An angle sensor reads a round magnet, 6 across and 2.5 thick, that must turn centrally on the tail of a motor shaft at 2,400 rpm. With z = 0 at the shaft's end and the shaft rising from it, the shaft is 3.96 across, with a flat 0.5 deep from its end up through the brake hub, which begins at z = 3, and the brake's body surrounds the shaft from z = 0.5 with a 9 mm bore; the magnet lies against the shaft's end, and the sensor is below. 600 a year.

The magnet only has to stay central and keep its field, so the holder is brass: non-magnetic and quick to turn. It is a sleeve with two bores, cut in one chucking so that magnet and shaft share an axis.

The 4 mm bore leaves 0.04 on the shaft for adhesive and fills the 3 mm up to the brake hub. Over the shaft's flat the gap grows to 0.52, so the bond counts on the other three quarters of the round. The magnet's bore is 6.05 and 2 deep. The magnet bottoms on the shaft's end and stands 0.5 out toward the sensor, so no brass lies in front of it.

Outside it is 8 across, because its upper part turns inside the brake's 9 mm bore with 0.5 all round. That leaves a wall of almost 1 round the magnet.

The part in CadQuery (millimetres):

```python
"""Magnet holder. Origin in the middle of the end that takes the magnet, 2 below the shaft's end; z rises along the shaft."""

import cadquery as cq

EDGE = 0.3  # broken edges and small lead-ins
PLAY = 0.05  # of the magnet, added to its bore's diameter
REDUCER_Z = 95
REDUCER_L = 36.5
MOTOR_L = 17
MOTOR_Z = REDUCER_Z - REDUCER_L - MOTOR_L
BEARING_BORE = 4
RUNNING_GAP = 0.5  # between the brake's hub and the motor's cap
CAP_T = 4
CAP_Z = MOTOR_Z - CAP_T
HUB_L = 8
HUB_Z = CAP_Z - RUNNING_GAP - HUB_L
MAGNET_D, MAGNET_T, MAGNET_GAP = 6, 2.5, 3  # from the board, 1.25 above the angle sensor
HOLDER_D, HOLDER_L = 8, 5
STANDOFF_L = 17
PCB_T = 1.6
BOARD_Z = CAP_Z - STANDOFF_L - PCB_T
MAGNET_Z = BOARD_Z + PCB_T + MAGNET_GAP

SHAFT_Z = MAGNET_Z + MAGNET_T
HOLDER_Z = HUB_Z - HOLDER_L

result = (
    cq.Workplane("XY")
    .circle(HOLDER_D / 2)
    .extrude(HOLDER_L)
    .faces("<Z")
    .workplane()
    .cboreHole(BEARING_BORE, MAGNET_D + PLAY, SHAFT_Z - HOLDER_Z)
    .edges("<Z or >Z")
    .filter(lambda e: e.Center().z > HOLDER_L / 2 or e.radius() < HOLDER_D / 2 - 0.01)
    .chamfer(EDGE)
)
```
